Under the frame of a small unmanned helicopter, this panel closes the tops of two hand wells in the belly and carries a power switch in one and a payload socket in the other; taking the panel's centre as datum, with x fore and aft, each well covers x from −30 to 30 and y from 48 to 96 mm on its side. Switch and socket have bodies of 22 × 12 mm centred at y = ±72, long side across the aircraft, with M3 screws 15 mm to either side of centre, and two 900 MHz whip aerials on M3 studs stand at x = −24, y = ±90 and need a metal ground plane. The panel lies against two cross bars with M3 threads at x = ±25, y = ±18, where the studs of the payload's standoffs pass through it, and 60 are needed a year.

One flat plate can do all three jobs: roof, socket carrier and ground plane. It must conduct, so I laser-cut it from 3 mm 6061-T6 and tap the small holes in a jig.

At 66 × 198 mm it overlaps each well by 3 mm at the ends and at the outer side. The two body openings are 22.6 × 12.6 mm, which leaves 0.3 mm all round. Six M3 threads take the unit screws and the aerials; 3 mm of plate gives six turns of thread, enough for parts that are only plugged and switched by hand.

The four holes under the bars are 3.4 mm clearance. The standoffs clamp the panel there, so it needs no screws of its own, and the payload's pull goes straight on into the bars. A 32 × 76 mm window in the middle, away from both wells, saves about 20 g.

The part in build123d (millimetres):

```python
"""Switch panel. Roofs both wells: the control switch on the left, the payload's socket on the right."""

import math
from build123d import *

KEEL_Z = 156
BAR, BAR_HOLE = 10, 18
LOW_BAR_Z = KEEL_Z + BAR / 2
TRAY_T, TRAY_Z = 1.5, KEEL_Z + BAR
PACK = (168, 46, 68)
PACK_X = -205
STOP_X, STOP_Z = PACK[0] / 2 + BAR / 2 + 0.5, TRAY_Z + TRAY_T + PACK[2]  # for two bars elsewhere on the frame that stop the battery packs; the panel doesn't touch them
LEAD_ROOM = 24.5
PAYLOAD_X = 18
PAYLOAD_SQUARE = 50
BARS = dict(camera=(-404, 219), nose=(-352, LOW_BAR_Z), beam_front=(-246, LOW_BAR_Z), beam_rear=(-178, LOW_BAR_Z), tray=(-112, LOW_BAR_Z),
            belly=(60, LOW_BAR_Z), deck=(170, LOW_BAR_Z), box_front=(140, 279), box_rear=(212, 279),
            payload_front=(PAYLOAD_X - PAYLOAD_SQUARE / 2, LOW_BAR_Z), payload_rear=(PAYLOAD_X + PAYLOAD_SQUARE / 2, LOW_BAR_Z),
            stop_front=(PACK_X - STOP_X, STOP_Z), stop_rear=(PACK_X + STOP_X + LEAD_ROOM, STOP_Z))
PANEL_T = 3
WELL = (30, 48, 96)
SOCKET = (22, 12)
SOCKET_SCREW = 15
SOCKETS = dict(switch=(PAYLOAD_X, -72), payload=(PAYLOAD_X, 72))
WHIP_AT = (PAYLOAD_X - 24, 90)


def rounded(points, radii):
    """A polygon's face with each corner rounded by its radius."""
    points = [Vector(p) for p in points]
    radii = radii if isinstance(radii, (list, tuple)) else [radii] * len(points)
    corners = []
    for a, b, c, r in zip(points[-1:] + points[:-1], points, points[1:] + points[:1], radii):
        u, v = (a - b).normalized(), (c - b).normalized()
        half = math.radians(u.get_angle(v)) / 2
        corners.append((b + u * (r / math.tan(half)), b + (u + v).normalized() * (r / math.sin(half) - r), b + v * (r / math.tan(half))) if r else (b, None, b))
    edges = []
    for (start, middle, end), following in zip(corners, corners[1:] + corners[:1]):
        edges += ([Edge.make_three_point_arc(start, middle, end)] if middle is not None else []) + [Edge.make_line(end, following[0])]
    return Face(Wire(edges))


def flat_piece(outline, radius, thickness, cutouts=()):
    with BuildPart() as piece:
        with BuildSketch():
            add(rounded(outline, radius))
            if cutouts:
                add(list(cutouts), mode=Mode.SUBTRACT)
        extrude(amount=thickness)
    return piece.part


def oblong(x0, x1, y0, y1, r):
    return rounded([(x0, y0), (x1, y0), (x1, y1), (x0, y1)], r)


def disc(x, y, d):
    return Face(Wire.make_circle(d / 2, Plane((x, y, 0))))


STANDOFFS = [(BARS[bar][0] - PAYLOAD_X, s * BAR_HOLE) for bar in ("payload_front", "payload_rear") for s in (-1, 1)]
PANEL_TAPS = [(x - PAYLOAD_X, y + s * SOCKET_SCREW) for x, y in SOCKETS.values() for s in (-1, 1)] + [(WHIP_AT[0] - PAYLOAD_X, s * WHIP_AT[1]) for s in (-1, 1)]

x, y = WELL[0] + 3, WELL[2] + 3
a, b = SOCKET[1] / 2 + 0.3, SOCKET[0] / 2 + 0.3
windows = [Pos(u - PAYLOAD_X, v) * oblong(-a, a, -b, b, 0.5) for u, v in SOCKETS.values()] + [oblong(-16, 16, -38, 38, 6)]

result = flat_piece([(-x, -y), (x, -y), (x, y), (-x, y)], 8, PANEL_T, windows + [disc(*p, 3.4) for p in STANDOFFS] + [disc(*p, 3) for p in PANEL_TAPS])
```
